- With a long guard door swung up, its outside handles are out of reach. This small grip on the inside lets a person draw the door down again.
- Its place is the inner face of the door's bottom edge tube, 19 mm wide. With the door open, that face looks down from 1,900 mm above the floor.
- Two or three fingers must hook in.
- Gas struts resist with about 50 N; allow for a 200 N tug on one grip.
- With the door shut, it points into the machine. Free depth there is 60 mm from the tube, and a sill lies 21 mm below the tube's middle.
- No sharp ends or edges near hands.
- 160 a year, painted with the door.

A bent wire loop gives a round grip with both ends buried in the weld, so there is nothing sharp to find by feel. It is S235 wire of 6.35 mm, which welds to the tube and takes the same powder coat.

The half circle has a 28 mm radius on two straight legs of 7 mm. Inside, that leaves about 50 × 32 mm for the fingers. It stands 38 mm off the tube, within the 60 mm, and brings the grip down to about 1,860 mm. Lying flat along the tube's middle, it clears the sill by 18 mm.

The loop does not keep fingers safe as the door shuts. Only about 12 mm is then left between the edge tube and the sill's top, so a hand still in the grip would be crushed. Halfway down the struts still outdo the door's weight, so a door let go there swings up again. So each grip comes with a label: halfway down, take an outside handle with the other hand, then let go of the grip and shut the door by its outside handles. It is a printed polyester sticker of 200 × 14 mm, with two lines of 4 mm letters. After painting it goes on the same face of the edge tube, beside the grip on the side toward the door's middle. The tube's flat is 15 mm wide there, and looks down at whoever reaches for the grip. The label only warns: the 12 mm gap stays, and a hand that doesn't let go is still crushed.

For the 200 N tug I treat it as a straight bar, 56 mm between pinned ends, which is harsher than the real arch: 200 × 56/4 = 2.8 N m, or 111 MPa. One bend on a wire bender forms it, with no tooling of its own.

CAD program (build123d, mm):

```python
"""Pull loop, drawn standing up: z = 0 is the inner face of the door's edge tube, and x runs along the tube."""

from build123d import *

PULL_RADIUS = 28
PULL_LEG = 7
PULL_WIRE = 6.35

with BuildPart() as part:
    with BuildLine(Plane.XZ):
        Line((-PULL_RADIUS, 0), (-PULL_RADIUS, PULL_LEG))
        ThreePointArc((-PULL_RADIUS, PULL_LEG), (0, PULL_LEG + PULL_RADIUS), (PULL_RADIUS, PULL_LEG))
        Line((PULL_RADIUS, PULL_LEG), (PULL_RADIUS, 0))
    with BuildSketch():
        with Locations((-PULL_RADIUS, 0)):
            Circle(PULL_WIRE / 2)
    sweep()

result = part.part
```
